The closing piece under a small clear-cased gearmotor keeps the motor up in its pocket and holds its lead. Take heights from the gearmotor's bottom and x from the output axis. The plan is 23.2 x 12.5 mm, centred at x 5.4. The case above meets this piece on a plane tilted 6 degrees, at height 4.5 in the middle and higher at the end away from the motor; its hollow is 10.3 wide at x 0. The motor, 10 mm round with flats 8 apart, stands at x 11.6 with its back at 2.4, and solder tags hang 1.1 below that, 2.6 either side of the middle. Two 1.1 mm insulated cores leave at the high end and will be tugged by pupils. Four 1 x 19 tapping screws with 1.9 mm heads, 20.2 x 9.6 apart, enter from below and must reach height 19.6. The yearly need is 20,000.

Moulded in clear ABS to match the case, this is a shallow tray with a 1.1 mm floor and 0.6° of draft, parted at its slanted rim.

Two ledges stand up to 2.2 behind the motor. That leaves 0.2 mm, so the motor cannot drop out of its seat, and the ledges stand outside the solder tags. The tags end 0.2 mm above the floor.

Two tongues at x 0, 3 mm long and 1.2 thick, rise to 6.8 inside the case above and locate the cover sideways. Their tips are chamfered to enter easily.

The lead leaves through a notch in the rim, 0.9 mm deep for 1.1 mm cores. Closing the case squeezes the insulation by 0.2 mm, so that a tug stops there and not at the solder; how hard a tug it holds is to be tested. Corner seats 0.6 mm deep set the screw heads at the height that brings their tips to 19.6.

The part in FreeCAD (millimetres):

```python
"""Bottom cover."""

import math
import FreeCAD as App
import Part
from FreeCAD import Vector

CASE_L, CASE_W, CASE_R, EDGE_R = 23.2, 12.5, 0.8, 0.4  # 9 g servo case
WALL, DRAFT, SHUT_OFF, LEAD_IN = 1.1, 0.6, 5, 0.3
SHAFT_OFF = 5.4  # from the output shaft to the middle of the case
LOW_SEAM = 4.5
SEAM_SLANT = 6
MOTOR_FACE = 14.4
END_PLAY = 0.1
CASE_SCREW_X, CASE_SCREW_Y, CASE_SCREW_SEAT = 20.2, 9.6, 0.6
CASE_SCREW_HOLE = 1.2
POST_R = 1.5
MOTOR_D, MOTOR_FLATS, MOTOR_L, MOTOR_PLAY = 10, 8, 12, 0.1  # can of a size M10 motor
MOTOR_X = 11.6
TONGUE_L, TONGUE_T, TONGUE_TOP, LEDGE_L = 3, 1.2, 6.8, 1.6
WIRE_D = 1.1
WIRE_PINCH = 0.2  # by which the notch squeezes the insulation
MOTOR_BACK = MOTOR_FACE - MOTOR_L
SEAM = App.Placement(Vector(SHAFT_OFF, 0, LOW_SEAM), App.Rotation(Vector(0, 1, 0), SEAM_SLANT))
SEAM_HEAD = LOW_SEAM + (CASE_L / 2 + EDGE_R) * math.tan(math.radians(SEAM_SLANT))
CASE_SCREWS = [(SHAFT_OFF + i * CASE_SCREW_X / 2, j * CASE_SCREW_Y / 2) for i in (-1, 1) for j in (-1, 1)]


def tan(degrees):
    return math.tan(math.radians(degrees))


def outline(corners, z):
    """A wire at height z through square corners (x, y) or (x, y, radius)."""
    points = [Vector(c[0], c[1], z) for c in corners]
    starts, ends, arcs = [], [], []
    for i, (corner, p) in enumerate(zip(corners, points)):
        radius = corner[2] if len(corner) == 3 else 0
        u = (points[i - 1] - p).normalize()
        v = (points[(i + 1) % len(points)] - p).normalize()
        starts.append(p + u * radius)
        ends.append(p + v * radius)
        middle = p + (u + v) * (radius * (1 - math.sqrt(0.5)))
        arcs.append(Part.Arc(starts[-1], middle, ends[-1]).toShape() if radius else None)
    edges = []
    for i, arc in enumerate(arcs):
        if arc:
            edges.append(arc)
        edges.append(Part.LineSegment(ends[i], starts[(i + 1) % len(starts)]).toShape())
    return Part.Wire(edges)


def rectangle(x, y, length, width, z, radius=0):
    """A wire around the middle (x, y)."""
    a, b = length / 2, width / 2
    return outline([(x + i * a, y + j * b, radius) for i, j in ((-1, -1), (1, -1), (1, 1), (-1, 1))], z)


def both_sides(half):
    """The corners of one side, then their mirror image about the x axis."""
    return half + [(c[0], -c[1], *c[2:]) for c in reversed(half)]


def case_plan(inset, z):
    return rectangle(SHAFT_OFF, 0, CASE_L - 2 * inset, CASE_W - 2 * inset, z, CASE_R - inset)


def room_side(play=0):
    """One side of the room inside the walls, from tail to motor end, with a screw post left in each corner."""
    a, b = CASE_L / 2 - WALL - play, CASE_W / 2 - WALL - play
    x, y, r = CASE_SCREW_X / 2 - POST_R - play, CASE_SCREW_Y / 2 - POST_R - play, POST_R + play
    return [(SHAFT_OFF - a, y), (SHAFT_OFF - x, y, r), (SHAFT_OFF - x, b), (SHAFT_OFF + x, b), (SHAFT_OFF + x, y, r), (SHAFT_OFF + a, y)]


def room_plan(play, z):
    return outline(both_sides(room_side(play)), z)


def drafted(plan, wide, narrow, draft=DRAFT):
    """A prism that has the full plan at one height and narrows to the other."""
    inset = abs(narrow - wide) * tan(draft)
    return Part.makeLoft([plan(0, wide), plan(inset, narrow)], True, True)


def tongue(y, top):
    def plan(inset, z):
        return rectangle(0, y, TONGUE_L - 2 * inset, TONGUE_T - 2 * inset, z)

    return drafted(plan, WALL, top)


def motor_room(play, bottom, top):
    can = Part.makeCylinder((MOTOR_D + play) / 2, top - bottom, Vector(MOTOR_X, 0, bottom))
    width = MOTOR_FLATS + play
    flats = Part.makeBox(width, 2 * MOTOR_D, top - bottom, Vector(MOTOR_X - width / 2, -MOTOR_D, bottom))
    return can.common(flats)


def lead_notch():
    """The notch that pinches the lead against the middle case."""
    def plan(inset, z):
        width = 2 * (WIRE_D + WIRE_D * tan(SHUT_OFF))
        return rectangle(-CASE_L / 2, 0, 4 * WALL - 2 * inset, width - 2 * inset, z)

    return drafted(plan, 0, WIRE_PINCH - WIRE_D, SHUT_OFF).transformed(SEAM.toMatrix())


inner, ledge = CASE_W / 2 - WALL, MOTOR_BACK - 2 * END_PLAY
cover = drafted(case_plan, SEAM_HEAD, 0)
cover = cover.makeFillet(EDGE_R, [e for e in cover.Edges if e.CenterOfMass.z < 0.01])
cover = cover.cut(drafted(room_plan, SEAM_HEAD, WALL))
cover = cover.cut(motor_room(MOTOR_PLAY, ledge, SEAM_HEAD))

added = []
for side in (-1, 1):
    # ledges behind the motor
    y = side * (inner - LEDGE_L / 4)
    corner = Vector(MOTOR_X - TONGUE_T / 2, y - 0.75 * LEDGE_L, WALL)
    added.append(Part.makeBox(TONGUE_T, 1.5 * LEDGE_L, ledge - WALL, corner))
    # the tongues' roots, one with the wall up to the seam
    added.append(tongue(side * inner, SEAM_HEAD))
cover = cover.multiFuse(added).removeSplitter()

above = Part.makeBox(60, 60, 30, Vector(-30, -30, 0)).transformed(SEAM.toMatrix())
cover = cover.cut(above)

# tongues that locate the cover
cover = cover.multiFuse([tongue(side * (inner - TONGUE_T / 2), TONGUE_TOP) for side in (-1, 1)]).removeSplitter()
cover = cover.makeChamfer(LEAD_IN, [e for e in cover.Edges if e.CenterOfMass.z > TONGUE_TOP - 0.01])
cover = cover.cut(lead_notch())

for x, y in CASE_SCREWS:
    # corner seats for the screw heads
    seat = rectangle(x + math.copysign(WALL, x), y + math.copysign(WALL, y), 4 * WALL, 4 * WALL, 0, WALL)
    cover = cover.cut(Part.Face(seat).extrude(Vector(0, 0, CASE_SCREW_SEAT)))
    cover = cover.cut(Part.makeCylinder(CASE_SCREW_HOLE / 2, TONGUE_TOP + 2, Vector(x, y, -1)))

result = cover.removeSplitter()
Part.show(result)
```
